This is the far-side upright of a stacker's moving mast stage. The carriage's guide rollers run inside it, and it carries two rollers of its own that run in the fixed mast outside.

Heights are from the floor with the mast down; fore-and-aft sizes are from the upright's mid-plane.
- Carriage rollers: 94.6 mm diameter, 28 wide, 290 mm apart in height, up to 17.4 kN each, pressing fore and aft. Small side rollers also press outward.
- Own rollers: on stubs with 24.9 mm spigots, at 130 mm height and 8.3 away from the forks, and at 435 and 7.7 the same way.
- A head plate sits on top at 1,986 mm. The frame below ends at 78 mm.
- Sideways, there are 58 mm between the carriage's cheek and the fixed mast; fore and aft, 71 mm each way.

The upright takes 5 kN m of bending. We build 150 a year.

A channel suits this job: its two flanges are the tracks for the carriage rollers, and its web takes the side rollers and the stubs. Rolled mast channel in S355 comes with that shape, so the rail is only sawn and drilled. Building it up from plate would add long welds beside the tracks.

The section is 127 x 50.8 mm with 15.88 mm walls. Inside it measures 95.2 mm, which leaves the 94.6 mm roller about 0.6 mm of play. Its section modulus is about 97,000 mm³, so 5 kN m gives 52 MPa.

The rail is 1,901 mm long. It ends under the head plate at 1,986 mm and starts at 85, clear of the frame.

Two 25 mm holes go through the web, 45 and 350 mm above the lower end. They lie 8.3 and 7.7 mm off the middle. The difference sets each roller toward the flange that the load presses it on. The roller tracks stay unpainted.

CAD program (CadQuery, mm):

```python
"""Far inner rail. z = 0 is its lower end, 85 above the floor with the mast down; x = 0 is its mid-plane, and +x points away from the forks. y = 0 is the outer face of the web, and +y points to the carriage."""

import cadquery as cq

T16 = 15.88
RAIL_D, RAIL_W, RAIL_T = 127, 50.8, T16
STAGGER = 8
INNER_LOW = 85
INNER_TOP = 1986
MAST_ROLLER_Z = (130, 435)
ROLLER_SHIFT = (-0.3, 0.3)  # the lower and the upper roller, each toward the flange that the load presses it on
STUB_SPIGOT = 25


def rail_section():
    return cq.Workplane("XY").polyline([
        (-RAIL_D / 2, 0),
        (RAIL_D / 2, 0),
        (RAIL_D / 2, RAIL_W),
        (RAIL_D / 2 - RAIL_T, RAIL_W),
        (RAIL_D / 2 - RAIL_T, RAIL_T),
        (RAIL_T - RAIL_D / 2, RAIL_T),
        (RAIL_T - RAIL_D / 2, RAIL_W),
        (-RAIL_D / 2, RAIL_W),
    ]).close()


side = 1

rail = rail_section().extrude(INNER_TOP - INNER_LOW)
spigots = (
    cq.Workplane("XZ")
    .pushPoints([(side * (STAGGER - shift), z - INNER_LOW) for shift, z in zip(ROLLER_SHIFT, MAST_ROLLER_Z)])
    .circle(STUB_SPIGOT / 2)
    .extrude(-RAIL_T)
)

result = rail.cut(spigots)
```
